This wheel turns the hollow input shaft of a welding arm's waist reducer. Measure heights from the end face of that shaft, upward.
- Shaft end: 84 mm outside, 58 mm bore, six M4 threads 10 mm deep on a 72 mm circle.
- Driving pinion: 24 teeth, module 1.5, 20° pressure angle, axis 81 mm away, teeth from 0 to 14 mm.
- A fixed cable tube of 55 mm outside diameter passes through the middle.
- Room: a 134 mm bore, closed 20 mm above the face. Below the face, 17 mm is free outside the shaft end.
- Pinion torque 3.2 N m, peak 9.5 N m. The wheel runs at up to 940 rpm both ways, in grease.
- Play between the teeth shows at the torch, so the wheel must run true.
- 200 a year.

A 24-tooth pinion at 81 mm centres leaves 84 teeth: 126 mm pitch diameter, 129 mm over the tips, 2.5 mm clear of the bore all round.

Peak force is 9.5 / 0.018 = 530 N. Over 12 mm of shared face, bending is under 90 MPa, but contact pressure comes to about 600 MPa on every reversal. That calls for a hard surface, so I use 16MnCr5, turned, drilled, hobbed and case-hardened.

The M4 holes have clearance and can't centre anything. A recess 84 mm wide and 2 mm deep fits over the shaft end and is ground after hardening. The teeth run on over this rim, so the hob passes straight through the full 14 mm. Six 4.5 mm holes take the screws; their heads fit in the 8 mm above the wheel. The bore matches the shaft's 58 mm and clears the cable tube by 1.5 mm.

The model, in CadQuery:

```python
"""Waist gear."""

import math
import cadquery as cq

CLEAR = {3: 3.4, 4: 4.5, 5: 5.5, 6: 6.6, 8: 9, 10: 11, 12: 13.5, 16: 18}  # ISO 273 hole
WAIST_BORE = 58
WAIST_INPUT_D = 84
WAIST_INPUT_PCD = 72
MODULE, BACKLASH = 1.5, 0.1
WAIST_TEETH = (84, 24)
GEAR_FACE = 12


def involute_half(teeth, radius, thinned=BACKLASH):
    """Half the angle that a tooth takes at that radius."""
    pressure = math.radians(20)
    at = math.acos(min(1, MODULE * teeth / 2 * math.cos(pressure) / radius))
    return (math.pi / 2 - thinned / MODULE) / teeth + math.tan(pressure) - pressure - math.tan(at) + at


def tip_radius(teeth):
    return MODULE * (teeth / 2 + 1)


def tooth_gaps(teeth, z0, z1):
    """All that the hob takes out of the blank; a tooth stands on +x."""
    root, top = MODULE * (teeth / 2 - 1.25), tip_radius(teeth) + 0.2
    radii = [root + 0.3 + (top - root - 0.3) * k / 5 for k in range(6)]

    def spot(r, angle):
        return (r * math.cos(angle), r * math.sin(angle))

    pitch, foot = 2 * math.pi / teeth, involute_half(teeth, radii[0]) + 0.25 / root
    near = [spot(r, involute_half(teeth, r)) for r in radii]
    far = [spot(r, pitch - involute_half(teeth, r)) for r in radii]
    gap = (
        cq.Workplane("XY", origin=(0, 0, z0))
        .moveTo(*near[0])
        .spline(near[1:], includeCurrent=True)
        .lineTo(*far[-1])
        .spline(far[-2::-1], includeCurrent=True)
        .lineTo(*spot(root, pitch - foot))
        .lineTo(*spot(root, foot))
        .close()
        .extrude(z1 - z0)
        .val()
    )
    return cq.Compound.makeCompound(
        [gap.rotate(cq.Vector(0, 0, 0), cq.Vector(0, 0, 1), 360 * k / teeth) for k in range(teeth)]
    )


RECESS = 2  # a wheel's centring on its reducer's input
WAIST_GEAR_PROFILE = [
    (WAIST_INPUT_D / 2 + 0.5, -RECESS),
    (tip_radius(WAIST_TEETH[0]), -RECESS),
    (tip_radius(WAIST_TEETH[0]), GEAR_FACE),
    (WAIST_BORE / 2, GEAR_FACE),
    (WAIST_BORE / 2, 0),
    (WAIST_INPUT_D / 2, 0),
    (WAIST_INPUT_D / 2, 0.5 - RECESS),
]

gear = (
    cq.Workplane("XZ")
    .polyline(WAIST_GEAR_PROFILE)
    .close()
    .revolve(360, (0, 0, 0), (0, 1, 0))
    .cut(tooth_gaps(WAIST_TEETH[0], -RECESS, GEAR_FACE))
)

result = (
    gear.faces(">Z")
    .workplane(origin=(0, 0, GEAR_FACE))
    .polarArray(WAIST_INPUT_PCD / 2, 0, 360, 6)
    .hole(CLEAR[4])
)
```
